Chips must not fall into the wedge drive between a gripper's two jaws. The cover lies in a recess of 43.9 x 42.9 mm with 4.7 mm corner radii, 1.2 mm below the housing face, over M3 threads on a 34.5 x 33.5 mm rectangle about the same centre. Below it the jaws slide past 0.25 mm under the recess floor. On either side their raised finger faces, 1 mm above the housing face, come to within 22.2 mm of the centre when closed. Fingers may reach across the cover, so nothing on it may stand above those faces. It carries no load beyond a knock from a workpiece, in a dry and dusty workshop. The yearly need is 1,500.

The height between recess floor and finger faces is 2.2 mm, so 2 mm sheet fits and stays 0.2 mm below the fingers. I use stainless 304, which needs no coating where chips scratch it. The outline is laser-cut, since a blanking die isn't worth buying for 1,500 plain plates.

At 43.5 x 42.5 mm with 4.5 mm corners the plate has 0.2 mm of play all round in its recess. Its edge lies 21.75 mm from the centre, so the closed jaws stop 0.45 mm short of it.

The four 3.4 mm holes are countersunk at 90° to 6.3 mm, which sinks flat-headed M3 screws. The countersink goes 1.45 mm deep and leaves 0.55 mm of straight hole. The underside stays flat, because the jaws pass close below.

CAD program (FreeCAD, mm):

```python
"""Cover plate.

Its underside lies at z = 0, on the recess floor 1.2 mm below the housing face. X runs along the jaws' travel.
"""

import FreeCAD as App
import Part
from FreeCAD import Vector

PLATE_LENGTH = 43.5
PLATE_WIDTH = 42.5
PLATE_R = 4.5
PLATE_THICKNESS = 2
PLATE_SCREWS = [(x * (PLATE_LENGTH / 2 - PLATE_R), y * (PLATE_WIDTH / 2 - PLATE_R)) for x in (-1, 1) for y in (-1, 1)]
PLATE_HOLE = 3.4
PLATE_SINK = 6.3


plate = Part.makeBox(PLATE_LENGTH, PLATE_WIDTH, PLATE_THICKNESS, Vector(-PLATE_LENGTH / 2, -PLATE_WIDTH / 2, 0))
corners = [e for e in plate.Edges if e.BoundBox.ZLength > PLATE_THICKNESS / 2]
plate = plate.makeFillet(PLATE_R, corners)

for x, y in PLATE_SCREWS:
    hole = Part.makeCylinder(PLATE_HOLE / 2, PLATE_THICKNESS + 2, Vector(x, y, -1))
    # A 90 degree countersink is as deep to its tip as its radius
    sink = Part.makeCone(PLATE_SINK / 2, 0, PLATE_SINK / 2, Vector(x, y, PLATE_THICKNESS), Vector(0, 0, -1))
    plate = plate.cut(hole).cut(sink)

result = plate
Part.show(result)
```
